Two framed doors at the front of a laser-marking machine need a see-through filling: 120 a year.

- The frame's clear opening is 292 wide and 869 high.
- Ten fixing blocks stand in the frame, each with an M5 thread 12 mm in from the frame's inner edge. From the opening's centre they are at x ±86 on the top and bottom rails, and at y 0 and ±342.5 on both uprights.
- The screws have button heads 9.5 mm across.
- Operators watch the work through it, while stray light from a 355 nm laser must be held back.
- The shop's temperature may change by 30 °C.
- The frame is sawn and screwed together, so allow 1 mm of error on each side.

Tinted acrylic lets the operator see the work and is chosen to absorb at 355 nm; the grade's blocking must be measured before release. A 4 mm sheet is laser-cut, outline and holes in one go.

The pane is 288 × 865 mm, 2 mm short of the frame on every side. But between the blocks the gap is an open slit, and stray laser light would pass through it beside the tinted sheet. The frame's designer is therefore asked for black aluminium angles of 20 × 10 × 1 mm, stuck to the frame behind the pane, from block to block, with the 10 mm leg across the gap. If the pane lies 2 mm to one side, as far as its holes allow, the gap on the other side is 4 mm and the leg there still laps the sheet by 6 mm. The angles must be in place before the laser is used.

Acrylic grows by about 0.07 mm per metre and degree. The furthest screws are 422.5 mm above and below the centre, so 30 °C moves the sheet there by 0.9 mm. With the frame's full error on top, a hot pane needs 0.9 + 1 = 1.9 mm of room. Holes of 9 mm round M5 screws leave 2 mm each way, and the gap at the edge is 2 mm too, so the pane doesn't bind. Holes of 7 mm would leave 0.9 mm too little, and a gap of 1.5 mm would be 0.4 mm too small. The 9.5 mm heads alone would barely cover the 9 mm holes, so washers 15 mm across go under them. Between each hole and the pane's edge 5.5 mm of material remains. The corners are rounded to 2 mm.

The part in build123d (millimetres):

```python
"""Front pane."""

from build123d import *

UP = (0, 0, 1)
DOWN = (0, 0, -1)
SIDES = (-1, 1)
GUARD_X0 = -10
GUARD_X1 = 1310
GUARD_Y0 = -20
GUARD_Y1 = 900
GUARD_Z1 = 1950
PROFILE = 30
DECK_W, DECK_D = GUARD_X1 - GUARD_X0 - 2 * PROFILE, GUARD_Y1 - GUARD_Y0 - 2 * PROFILE
MIDDLE_RAIL_Z = 972
MIDDLE_POST_X = 747
HINGE_GAP, MEETING_GAP = 2, 4
SHORT_Z0 = MIDDLE_RAIL_Z + PROFILE / 2 + HINGE_GAP
DOORS_Z1 = GUARD_Z1 - PROFILE - HINGE_GAP
SHORT_H = DOORS_Z1 - SHORT_Z0
FRONT_BAY = MIDDLE_POST_X - PROFILE / 2 - GUARD_X0 - PROFILE
FRONT_LEAF, SIDE_LEAF, REAR_LEAF = ((bay - MEETING_GAP) / 2 - HINGE_GAP for bay in (FRONT_BAY, DECK_D, DECK_W))
PANE_T = 4
PANE_GAP = 2  # takes 0.9 of growth and 1 of the frame's error
PANE_HOLE = 9  # the same room round an M5 screw, with a washer of 15 under its head
PANE_SCREW_IN = 12
BLOCK_IN_RAIL = 60
BLOCK_IN_STILE = 92
WIRE_PORT = 24


def grid(xs, ys, z=0):
    return [(x, y, z) for x in xs for y in ys]


def moved(spots, by):
    return [tuple(a + b for a, b in zip(spot, by)) for spot in spots]


def rods(d, spots, length, way=UP, mode=Mode.ADD):
    with Locations(*[Plane(spot, z_dir=way).location for spot in spots]):
        Cylinder(d / 2, length, align=(Align.CENTER, Align.CENTER, Align.MIN), mode=mode)


def holes(d, spots, depth, way=DOWN):
    rods(d, spots, depth, way, Mode.SUBTRACT)


def plate(width, height, radius=0, centre=(0, 0), plane=Plane.XY):
    """The sketch of a rectangle, with round corners if it has a radius."""
    with BuildSketch(plane) as sketch:
        with Locations(centre):
            if radius:
                RectangleRounded(width, height, radius)
            else:
                Rectangle(width, height)
    return sketch.sketch


def pane_blocks(width, height, stiles=True):
    """For a light of that size about the origin: the places of its blocks on the frame, by the way in which they stand out."""
    across, up = width / 2 - BLOCK_IN_RAIL, height / 2 - BLOCK_IN_STILE
    blocks = {(0, -end, 0): grid((-across, across), [end * height / 2]) for end in SIDES}
    if stiles:
        blocks |= {(-side, 0, 0): grid([side * width / 2], (-up, 0, up)) for side in SIDES}
    return blocks


def pane_screws(width, height, stiles=True):
    return [spot for way, spots in pane_blocks(width, height, stiles).items() for spot in moved(spots, [PANE_SCREW_IN * v for v in way])]


leaf = FRONT_LEAF
height = SHORT_H
width = leaf - 2 * PROFILE
height = height - 2 * PROFILE
stiles = True
port = None

with BuildPart() as pane:
    extrude(plate(width - 2 * PANE_GAP, height - 2 * PANE_GAP, 2), amount=-PANE_T)
    holes(PANE_HOLE, pane_screws(width, height, stiles), PANE_T)
    if port:
        holes(WIRE_PORT, [port], PANE_T)

result = pane.part
```
